This body carries an accordion's button keyboard, standing out from the treble case. Measure out from the case's outer edge, back from the face plate's rear, and along from mid-height. The case ends are 262 mm apart and its back wall lies 31 mm back, with 2.9 mm screws at −10 mm, 0 and ±90 along; the key action fills the case up to −20.4 mm. The plate ends at 58 mm, with 2.5 mm screws at 8 mm (±123 along) and 54 mm (±123, ±48.75). Levers reach 49 mm, rest 12.5 mm back and travel 4.5 mm onto 2 mm felt, pressed with 2.5 N; their 212 mm comb sits 4.9 mm off centre. Eleven 13 mm buttons, 19.5 mm apart at 46 mm, sink 4.3 mm and drift 0.8 mm outward. A 2 mm screw eye enters one end, 5 mm out and 5 mm back. The palm rounds the outer rear edge; 300 a year.

I rout the housing from one block of maple and paint it. It is 261.2 mm long, for 0.4 mm of play at each end, and 31 mm thick, so that it lies against the back wall. It starts 19 mm inside the case, 1.4 mm clear of the action, and ends 59 mm outside, just past the plate.

A well 19 mm deep holds the levers: 12.5 mm to their edges, 4.5 mm of travel and 2 mm of felt. It is open towards the action. Its 222 mm length just takes the offset comb.

The outer buttons overlap the 9 mm rim. Eleven scallops, 15 mm across and 6 mm deep, clear their stroke and sit 0.4 mm outward, at the middle of the drift. The plate's screws at ±48.75 mm fall between scallops.

The floor is 12 mm thick, enough for blind screw holes 11.5 mm deep. The outer rear edge is rounded to 6 mm for the palm.

CAD program (OpenSCAD, mm):

```openscad
/*
Keyboard housing.

X runs along the keyboard from mid-height, Y outward with the case's outer edge at Y = 253,
and Z forward from the face plate's rear. FACE_Y, TREBLE_AXLE and the second figure of EYE_AT
are counted back from the instrument's mid-depth, which lies 38 mm in front of the plate's rear.
*/

$fn = 96;
eps = 0.01;

HEIGHT = 280;
DEPTH = 156;
WALL = 9;
PLAY = 0.4;  // on each side of a piece that drops into its place
PILOT = 2;
SMALL_PILOT = 1.6;
INSIDE_H = HEIGHT - 2 * WALL;
INSIDE_D = DEPTH - 2 * WALL;
KEYBOARD_H = INSIDE_H - 2 * PLAY;
BAR_W = 5;
BUTTON_HOLE = 15;
BUTTON_DRIFT = 0.4;  // a hole lies at the middle of its button's arc
PITCH = 19.5;
OUTER_X = 299;
OUTER_KEYS = 11;
FACE_Y = 36;
FACE_T = 2;
HOUSING_TO = 312;
HOUSING_R = 6;
FACE_SCREWS = [for (p = [[261, 123], [307, 123], [307, 2.5 * PITCH]], s = [1, -1]) [p[0], s * p[1]]];
FACE_PILOT = 1.7;
EYE_AT = [258, 43];
HOUSING_FROM = 234;
WELL_TO = 303;
WELL_H = 222;
WELL_R = 4;
SCALLOP_DEPTH = 6;
HOUSING_SCREWS = [243, [-90, 0, 90]];
FELT_T = 2;
TREBLE_AXLE = 45;
KEY_FRONT = 0.5;
KEY_GAP = 4.5;
WELL_Y = TREBLE_AXLE + KEY_FRONT + BAR_W + KEY_GAP + FELT_T;

HOUSING_T = INSIDE_D / 2 - FACE_Y - FACE_T;
WELL_DEPTH = WELL_Y - FACE_Y - FACE_T;
HOUSING_PILOT = 11.5;
EYE_HOLE = [-KEYBOARD_H / 2, EYE_AT[0], FACE_Y + FACE_T - EYE_AT[1]];

module housing() {
    length = HOUSING_TO - HOUSING_FROM;
    translate([-KEYBOARD_H / 2, HOUSING_FROM, -HOUSING_T])
        rotate([90, 0, 90])
            linear_extrude(KEYBOARD_H)
                hull() {
                    square([length - HOUSING_R, HOUSING_T]);
                    translate([0, HOUSING_R]) square([length, HOUSING_T - HOUSING_R]);
                    translate([length - HOUSING_R, HOUSING_R]) circle(HOUSING_R);
                }
}

module well() {
    translate([0, HOUSING_FROM, -WELL_DEPTH])
        linear_extrude(WELL_DEPTH + eps)
            offset(r = WELL_R) offset(delta = -WELL_R)
                square([WELL_H, 2 * (WELL_TO - HOUSING_FROM)], center = true);
}

module scallops() {
    for (i = [0 : OUTER_KEYS - 1])
        translate([(i - (OUTER_KEYS - 1) / 2) * PITCH, OUTER_X + BUTTON_DRIFT, -SCALLOP_DEPTH])
            cylinder(d = BUTTON_HOLE, h = SCALLOP_DEPTH + eps);
}

module face_pilots() {
    for (p = FACE_SCREWS)
        translate([p[1], p[0], -HOUSING_PILOT])
            cylinder(d = FACE_PILOT, h = HOUSING_PILOT + eps);
}

module housing_pilots() {
    for (z = HOUSING_SCREWS[1])
        translate([z, HOUSING_SCREWS[0], -HOUSING_T - eps])
            cylinder(d = PILOT, h = HOUSING_PILOT + eps);
}

module eye_pilot() {
    translate(EYE_HOLE)
        rotate([0, 90, 0])
            translate([0, 0, -eps])
                cylinder(d = SMALL_PILOT, h = HOUSING_PILOT + eps);
}

difference() {
    housing();
    well();
    scallops();
    face_pilots();
    housing_pilots();
    eye_pilot();
}
```
